A glue head hangs from a cross bar, and this carriage takes the bar up and down the column.

From the screw axis at carriage mid-height (x right, y back, z up):
- 10 mm rods stand at x ±17.5, y 0. Use bought bushes, 12 outside and 15 long.
- The M8 screw is at the centre. Its pressed nut is 12 across and 16 long, flush with the underside.
- The column's back plate begins at y 13.
- The bar is 25 high and 10 thick, and lies across the front. One M5 screw holds it at x -7.5, z 0, so the carriage must keep it level.
- Stops are 190.5 apart. Travel at least 130.

A key must lock the carriage from the left. When the needle strikes, 31 N pushes up 141 mm ahead of the rods and up to 109 mm to the right. Yearly need: 300.

With a single screw, the bar would turn under the off-centre push. So the front has a groove 3 mm deep and 25.1 mm high, across the full 70 mm width. The push acts up to 116.5 mm from the screw: 31 x 0.1165 = 3.6 N m, which the groove's long edges take.

The body is 44 mm high and leaves 146.5 mm of travel. Its bushes sit at both ends, 29 mm between centres. The strike gives 4.4 N m fore and aft and 3.4 N m sideways, so 76 N and 59 N on a bush. Together that is 96 N, or 0.6 MPa.

It is milled from aluminium 6061-T6. Rod bores and nut seat are cut in one set-up, because their alignment decides whether the slide binds. The depth of 25 mm leaves 5 mm of wall both behind the rod bores and between them and the groove. The rear face clears the back plate by 2 mm.

An M5 thread from the left side reaches the nearer rod at mid-height, between its bushes, for the lock screw.

The part in FreeCAD (millimetres):

```python
"""Carriage."""

import math

import FreeCAD as App
import Part
from FreeCAD import Vector

DOWN = Vector(0, 0, -1)
LEFT = Vector(-1, 0, 0)
FRONT = Vector(0, -1, 0)
SIDES = (-1, 1)
PITCH = {3: 0.5, 4: 0.7, 5: 0.8, 6: 1, 8: 1.25, 10: 1.5}
DRILL_POINT = 140
LEAD_IN = 0.4


# Holes are drilled from the face whose normal is way.
def drilled(way, at, d, depth):
    return [Part.makeCylinder(d / 2, depth, at, way * -1)]


def lead_in(way, at, d):
    return Part.makeCone(d / 2 + LEAD_IN, d / 2 - LEAD_IN, 2 * LEAD_IN, at, way * -1)


def tapped(way, at, m, depth, blind=True):
    tools = drilled(way, at, m, depth)
    if blind:
        core = (m - PITCH[m]) / 2
        core_depth = depth + 2 * PITCH[m]
        point = core / math.tan(math.radians(DRILL_POINT / 2))
        tools += drilled(way, at, 2 * core, core_depth)
        tools.append(Part.makeCone(core, 0, point, at - way * core_depth, way * -1))
    return tools


def reamed(way, at, d, depth):
    """A through hole with a lead-in at both ends."""
    return drilled(way, at, d, depth) + [lead_in(way, at, d), lead_in(way * -1, at - way * depth, d)]


def seats(way, at, d, depth):
    return drilled(way, at, d, depth) + [lead_in(way, at, d)]


COLUMN_ROD_D = 10
COLUMN_ROD_PITCH = 35
SCREW_CLEAR = 8.6
NUT_D = 12
NUT_L = 16
COLUMN_RODS = [side * COLUMN_ROD_PITCH / 2 for side in SIDES]
CARRIAGE_W = 70
CARRIAGE_H = 44
CARRIAGE_Y = (-14, 11)
BAR_GROOVE = 3
BAR_X = (-82.5, 41.5)
BAR_H = 25
BAR_HOLE_PITCH = 15
BAR_PLAY = 0.1
BAR_REAR = CARRIAGE_Y[0] + BAR_GROOVE
BAR_HOLES = [BAR_X[0] + k * BAR_HOLE_PITCH for k in range(1, 6)]
CARRIAGE_LOCK_HOLE = tapped(LEFT, Vector(-CARRIAGE_W / 2, 0, 0), 5,
                            CARRIAGE_W / 2 - COLUMN_RODS[1] - COLUMN_ROD_D / 2, blind=False)
CARRIAGE_ROD_BORES = [tool for x in COLUMN_RODS
                      for tool in reamed(DOWN, Vector(x, 0, -CARRIAGE_H / 2), COLUMN_ROD_D + 2, CARRIAGE_H)]
CARRIAGE_HOLES = (CARRIAGE_ROD_BORES
                  + drilled(DOWN, Vector(0, 0, -CARRIAGE_H / 2), SCREW_CLEAR, CARRIAGE_H)
                  + seats(DOWN, Vector(0, 0, -CARRIAGE_H / 2), NUT_D, NUT_L)
                  + tapped(FRONT, Vector(BAR_HOLES[-1], BAR_REAR, 0), 5, 9)
                  + CARRIAGE_LOCK_HOLE)


def across(width):
    return -width / 2, width / 2


def block(xs, ys, zs):
    return Part.makeBox(xs[1] - xs[0], ys[1] - ys[0], zs[1] - zs[0], Vector(xs[0], ys[0], zs[0]))


carriage = block(across(CARRIAGE_W), CARRIAGE_Y, across(CARRIAGE_H))
carriage = carriage.cut(block(across(CARRIAGE_W), (CARRIAGE_Y[0], BAR_REAR), across(BAR_H + BAR_PLAY)))
for hole in CARRIAGE_HOLES:
    carriage = carriage.cut(hole)

result = carriage.removeSplitter()
Part.show(result)
```
